Needed: the driven gear of an equal pair that turns a servo drive through 90°. All positions count from the apex, along this gear's axis.

Its mate has 20 teeth, module 3.75 at the heel, a 20° transverse pressure angle and a 35° right-hand spiral; the pair should have 0.06 mm of backlash. This gear sits on a 20.02 mm shaft with a 6 x 6 x 16 key standing 2.5 mm proud. Its back rests at 45 mm against a 30 mm shoulder of the shaft and, level with it, a bearing's inner ring, 42.5 mm across, whose outer parts must not be touched. At 26 mm a 26 mm spacer presses on its front. The housing bore around it is 82 mm.

It carries 48 Nm, 96 Nm in an emergency stop, at 3,000 rpm both ways, in grease. Our shop has five-axis mills but no means of finishing flanks after hardening. Quantity: 400 a year.

A 1:1 pair means 20 teeth again, on a 45° cone with the spiral of opposite hand. The blank is turned from 31CrMoV9 and the teeth are milled on five axes. Nitriding then hardens them without a quench, since the flanks must stay as cut; only bore and back are ground.

Tips are trimmed to 79 mm, 1.5 mm clear of the housing. Each flank falls away by 0.01 mm towards the large end and 0.007 mm towards the small end, which keeps contact off the tooth edges when shafts bend a little.

The hub is 40 mm across, so of the bearing it touches the inner ring alone. Its 20 mm bore is 0.02 mm tight on the shaft. That gives about 79 MPa of pressure over 18 mm, and with friction of 0.12 it holds roughly the stop torque, with the key as back-up. The keyway is 2.8 mm deep and leaves 8.6 mm of rim below the tooth roots at the small end.

CAD program (build123d, mm):

```python
"""Driven bevel."""

from math import acos, asin, atan, cos, log, pi, radians, sin, tan
from build123d import *

EDGE, ROOT = 0.5, 1
PRESSURE_ANGLE = radians(20)
BEVEL_MODULE, BEVEL_TEETH, CONE, SPIRAL, BEVEL_BACKLASH, CROWN = 3.75, 20, radians(45), radians(35), 0.06, 0.01
BEVEL_R = BEVEL_MODULE * BEVEL_TEETH / 2
BEVEL_D = 79
BEVEL_FRONT = 26
BEVEL_BACK = 45
BEVEL_HEEL = 4
BEVEL_BORE = 20
DRIVEN_HUB = 40
BEVEL_KEY = (6, 6, 16, 3.5)
HUB_KEYWAY = 2.8


def inside(start, *steps):
    """The contour of a stepped bore, downward from z = start; each step is (diameter, the z where it ends, its lead-in if any)."""
    return stepped(start, steps, -1)


def stepped(start, steps, side):
    """Points as (diameter, z), with a chamfer on the ends and on each standing corner that has room for one."""
    points = []
    for k, (d, end, *lead) in enumerate(steps):
        room = lambda n: EDGE * (n in (-1, len(steps)) or side * (d - steps[n][0]) > 3 and start - end > 2)
        (wide, long), foot = lead[0] if lead else [room(k - 1)] * 2, room(k + 1)
        points += [(d - 2 * side * wide, start)] * bool(wide) + [(d, start - long), (d, end + foot)] + [(d - 2 * side * foot, end)] * bool(foot)
        start = end
    return points


def bevel_outside(hub):
    """Hub, back cone, tip land and face cone of a mitre blank."""
    tip, heel = BEVEL_MODULE * cos(CONE), BEVEL_HEEL
    face = 2 * (BEVEL_R + tip) / (BEVEL_R - tip)
    return [(hub, BEVEL_BACK), (hub, BEVEL_R + heel), (2 * (BEVEL_R - heel), BEVEL_R + heel),
            (BEVEL_D, 2 * BEVEL_R - BEVEL_D / 2), (BEVEL_D, BEVEL_D / face), (face * BEVEL_FRONT, BEVEL_FRONT)]


BEVEL_IN = inside(BEVEL_BACK, (BEVEL_BORE, BEVEL_FRONT))


def polar(r, angle):
    return r * cos(angle), r * sin(angle)


def turned(out, bore=None):
    bore = bore or [(0, out[0][1]), (0, out[-1][1])]
    with BuildSketch(Plane.XZ) as half:
        Polygon(*[(d / 2, z) for d, z in bore + out[::-1]], align=None)
    revolve(half.sketch, Axis.Z)


def round_shoulder(z):
    fillet(edges().filter_by(GeomType.CIRCLE).filter_by_position(Axis.Z, z - 0.1, z + 0.1).sort_by(SortBy.RADIUS)[0], ROOT)


def bevel_gap(z, hand):
    """The section at z of a gap between spherical involutes that follow a logarithmic spiral."""
    base, cone_length = asin(sin(CONE) * cos(PRESSURE_ANGLE)), BEVEL_R / sin(CONE)
    root, top = CONE - atan(1.25 * BEVEL_MODULE / cone_length), CONE + atan(1.3 * BEVEL_MODULE / cone_length)

    def involute(cone):
        roll = acos(min(1, cos(cone) / cos(base)))
        return roll / sin(base) - atan(tan(roll) / sin(base))

    def point(cone, side):
        along = 2 * (z * cos(CONE) / cos(cone) - BEVEL_FRONT) / (BEVEL_R - BEVEL_FRONT) - 1  # -1 at the toe, 1 at the heel
        half = pi / (2 * BEVEL_TEETH) + (BEVEL_BACKLASH / 4 + CROWN * along ** 2) / BEVEL_R + involute(cone) - involute(CONE)
        twist = hand * tan(SPIRAL) / sin(CONE) * log(z / cos(cone) / cone_length)
        return *polar(z * tan(cone), twist + side * half), z

    left, right = ([point(base + (top - base) * (k / 5) ** 1.5, side) for k in range(6)] for side in (1, -1))
    with BuildLine() as gap:
        Spline(*right)
        Line(right[-1], left[-1])
        Spline(*left[::-1])
        ThreePointArc(left[0], point(root, 0), right[0])
    return Face(gap.wire())


hub = DRIVEN_HUB
hand = -1
first_gap = 180 / BEVEL_TEETH

with BuildPart() as gap:
    loft([bevel_gap(BEVEL_FRONT - 1 + 2.5 * k, hand) for k in range(8)])
with BuildPart() as bevel:
    turned(bevel_outside(hub), BEVEL_IN)
    round_shoulder(BEVEL_R + BEVEL_HEEL)
    with PolarLocations(0, BEVEL_TEETH, first_gap):
        add(gap.part, mode=Mode.SUBTRACT)
    Box(BEVEL_BORE / 2 + HUB_KEYWAY, BEVEL_KEY[0], BEVEL_BACK, align=(Align.MIN, Align.CENTER, Align.MIN), mode=Mode.SUBTRACT)

result = bevel.part
```
